Liquid spilt while filling a spraying drone must not run into its nose through the joint between the nose hood's rear wall and the frame member behind it. From the middle of that wall's lower edge, the wall is about 314 mm wide, the member's top edge lies 6 mm up and its face about 5 mm behind the wall, and three notches 9 mm wide rise about 16 mm from the edge for 3 mm cables, whose centres pass 12.5 mm up, at 92 mm to either side and at 62 mm to the left. The cables already carry their plugs when they are laid, the hood is taken off for service, and 40,000 aircraft a year each need one seal.

A seal that meets a removable hood and an uneven gap should be soft and thick. I cut a strip of self-adhesive closed-cell EPDM foam, 314 × 22 × 9 mm, with a rule die. It sticks to the member and stays there when the hood comes off. Between member and wall it is squeezed from 9 mm to about 5.

The height of 22 mm covers the notches with some 5 mm to spare. Above the member nothing backs the foam, so there only its own stiffness keeps it against the wall. That keeps out spills, but not a jet.

The strip is as long as the wall is wide, 314 mm. At 304 mm about 5 mm of the joint would stay open at each end, and a spill that runs along the foam could get into the nose there.

Each cable has a hole of 3.2 mm, with a knife cut from it to the top edge. The finished cable is pressed in sideways, so its plug never has to pass the hole.

The model, in FreeCAD:

```python
"""Hood seal. Squeezed between the hood's rear wall and the front member, it keeps spills out and lets the load cells' cables in.

x runs to the aircraft's left, y up, z from the member toward the wall; the origin is the middle of the strip's rear face, 11 mm above the wall's lower edge.
"""

import FreeCAD as App
import Part
from FreeCAD import Vector

SLIT = 0.2
BULKHEAD_Z, CELL_WAYS, CELL_WAY_Z, HOOD_SEAL, HOOD_SEAL_T = 543.5, (92, -92, 62), 556, (314, 22), 9  # the hood's rear wall and its foam strip

HOOD_SEAL_Z = BULKHEAD_Z + HOOD_SEAL[1] / 2

length, width = HOOD_SEAL
strip = Part.makeBox(length, width, HOOD_SEAL_T, Vector(-length / 2, -width / 2, 0))
corners = [e for e in strip.Edges if e.BoundBox.ZLength > HOOD_SEAL_T / 2]
strip = strip.makeFillet(2, corners)

y = CELL_WAY_Z - HOOD_SEAL_Z
for x in CELL_WAYS:
    hole = Part.makeCylinder(3.2 / 2, HOOD_SEAL_T, Vector(x, y, 0))
    slit = Part.makeBox(SLIT, width / 2 + 1 - y, HOOD_SEAL_T, Vector(x - SLIT / 2, y, 0))
    strip = strip.cut(hole).cut(slit)

result = strip
Part.show(result)
```
